A tool machine slides sideways between two legs of a welded-shell robot's frame, and a gap is left at each end on purpose. Something has to fill that gap before the bolts are tightened.

- The gap is 2 mm nominal and 1 to 3 mm as measured on each robot.
- The leg's flat face is 50 mm wide. Heights count from the pipe's axis: the face ends at 325 mm, where a notch begins.
- Three M12 screws cross the gap at 200, 255 and 310 mm, and two 12 mm dowels at 228 and 282 mm. The dowels alone set the position.
- Both faces are aluminium.
- Sea water; the piece comes out at each service.
- Eight a year.

The thickness isn't known until the machine is in place, so the shim is a flat outline that can be cut from whichever sheet fits, from 1 to 3 mm; 2 mm is nominal. Laser cutting needs no tool for each thickness. With aluminium on both sides, 5052 sheet adds no galvanic pair and stands sea water well.

It is as wide as the leg, 50 mm, and runs from 185 to 325 mm in height, so the clamped face reaches 15 mm past the outer screws. The corners are rounded at 3 mm.

All five holes are 13.5 mm. That clears the M12 screws, and it leaves 0.75 mm round the dowels, so the shim can't disturb the position that they set.

The part in FreeCAD (millimetres):

```python
"""Yoke shim. Cut from the sheet, 1 to 3 thick, that fills the gap as it is measured.

It is drawn lying flat: y is the height above the pipe's axis, and z is the thickness."""

import FreeCAD as App
import Part
from FreeCAD import Vector

KEEL_T = 50
NOTCH_Z = 325
YOKE_SCREW_ZS = (200, 255, 310)
YOKE_DOWEL_ZS = (228, 282)
SHIM_T, SHIM_Z = 2, 185  # the tool machine slides in with this much room at each end, which its shims then fill
CLEAR = {3: 3.4, 4: 4.5, 5: 5.5, 6: 6.6, 8: 9, 10: 11, 12: 13.5}

shim = Part.makeBox(KEEL_T, NOTCH_Z - SHIM_Z, SHIM_T, Vector(-KEEL_T / 2, SHIM_Z, 0))
corners = [e for e in shim.Edges if abs(e.Vertexes[0].Z - e.Vertexes[-1].Z) > SHIM_T / 2]
shim = shim.makeFillet(3, corners)

holes = [Part.makeCylinder(CLEAR[12] / 2, SHIM_T + 2, Vector(0, z, -1)) for z in YOKE_SCREW_ZS + YOKE_DOWEL_ZS]
shim = shim.cut(holes)

result = shim
Part.show(result)
```
